The upper splice tray in a fibre drawer needs a cover through which an installer can check the splices; 10,000 a year. The tray is 100 mm wide over its middle 116 mm, with ends rounded at 42 mm radius to a length of 150 mm. Fibre tubes enter at its four corners, from 48 mm either side of the middle outward, and must stay free. An M4 stud passes through the centre, with a nut that has an 8 mm seat, and two 3 mm pegs 42 mm apart stand 1.6 mm above the tray. Loose fibres run past 53 mm either side of the centre line. It is lifted off by hand a few times a year, indoors.

Being able to see the splices calls for a clear plastic. I take polycarbonate, which also stands being clamped under a nut. The lid is a flat moulding 1.6 mm thick that follows the tray's outline, so the pegs end flush with its top.

The peg holes are 3.6 mm, loose enough to drop on by hand, and they stop the lid turning while the nut is tightened.

Along each side a skirt hangs 3 mm down, with 0.4 mm of play to the tray, and keeps fibres from creeping in under the edge. It makes the lid 104 mm wide, which leaves 1 mm to the fibres running past. The skirts are only 80 mm long and end 8 mm short of the corner entries.

Wall thickness is even and nothing is undercut, so a simple mould does. The gate goes at an edge, to keep the clear face unmarked.

The part in FreeCAD (millimetres):

```python
"""Tray lid."""

import math

import FreeCAD as App
import Part
from FreeCAD import Vector

CORNER_R = 2
M4_CLEAR = 4.5
DRAFT, SKIN = 1, 1.6
TRAY_L = 150
TRAY_W = 100
TRAY_SIDE = 116
TRAY_R = 42
PEG_D = 3
PEG_PITCH = 42
PEG_PLAY = 0.6
SKIRT_L, SKIRT_H, SKIRT_PLAY = 80, 3, 0.4


def tray_plate(thickness, width=TRAY_W):
    plate = Part.makeBox(
        TRAY_SIDE, width, thickness, Vector(-TRAY_SIDE / 2, -width / 2, 0)
    )
    corners = [
        e for e in plate.Edges
        if abs(e.Vertexes[0].Z - e.Vertexes[1].Z) > thickness / 2
    ]
    plate = plate.makeFillet(CORNER_R, corners)

    x = TRAY_L / 2 - TRAY_R
    a, b = Vector(-x, -TRAY_R, 0), Vector(x, -TRAY_R, 0)
    c, d = Vector(x, TRAY_R, 0), Vector(-x, TRAY_R, 0)
    outline = Part.Wire([
        Part.LineSegment(a, b).toShape(),
        Part.Arc(b, Vector(TRAY_L / 2, 0, 0), c).toShape(),
        Part.LineSegment(c, d).toShape(),
        Part.Arc(d, Vector(-TRAY_L / 2, 0, 0), a).toShape(),
    ])
    slot = Part.Face(outline).extrude(Vector(0, 0, thickness))
    return plate.fuse(slot).removeSplitter()


def rectangle(length, width, y, z):
    dx, dy = length / 2, width / 2
    return Part.makePolygon([
        Vector(-dx, y - dy, z),
        Vector(dx, y - dy, z),
        Vector(dx, y + dy, z),
        Vector(-dx, y + dy, z),
        Vector(-dx, y - dy, z),
    ])


width = TRAY_W + 2 * (SKIRT_PLAY + SKIN)
holes = [Part.makeCylinder(M4_CLEAR / 2, SKIN + 2, Vector(0, 0, -1))]
for x in (-PEG_PITCH / 2, PEG_PITCH / 2):
    holes.append(
        Part.makeCylinder((PEG_D + PEG_PLAY) / 2, SKIN + 2, Vector(x, 0, -1))
    )
lid = tray_plate(SKIN, width).cut(holes)

inset = SKIRT_H * math.tan(math.radians(DRAFT))
skirt = []
for y in (-(width - SKIN) / 2, (width - SKIN) / 2):
    root = rectangle(SKIRT_L, SKIN, y, 0)
    tip = rectangle(SKIRT_L - 2 * inset, SKIN - 2 * inset, y, -SKIRT_H)
    skirt.append(Part.makeLoft([tip, root], True, True))

result = lid.multiFuse(skirt).removeSplitter()
Part.show(result)
```
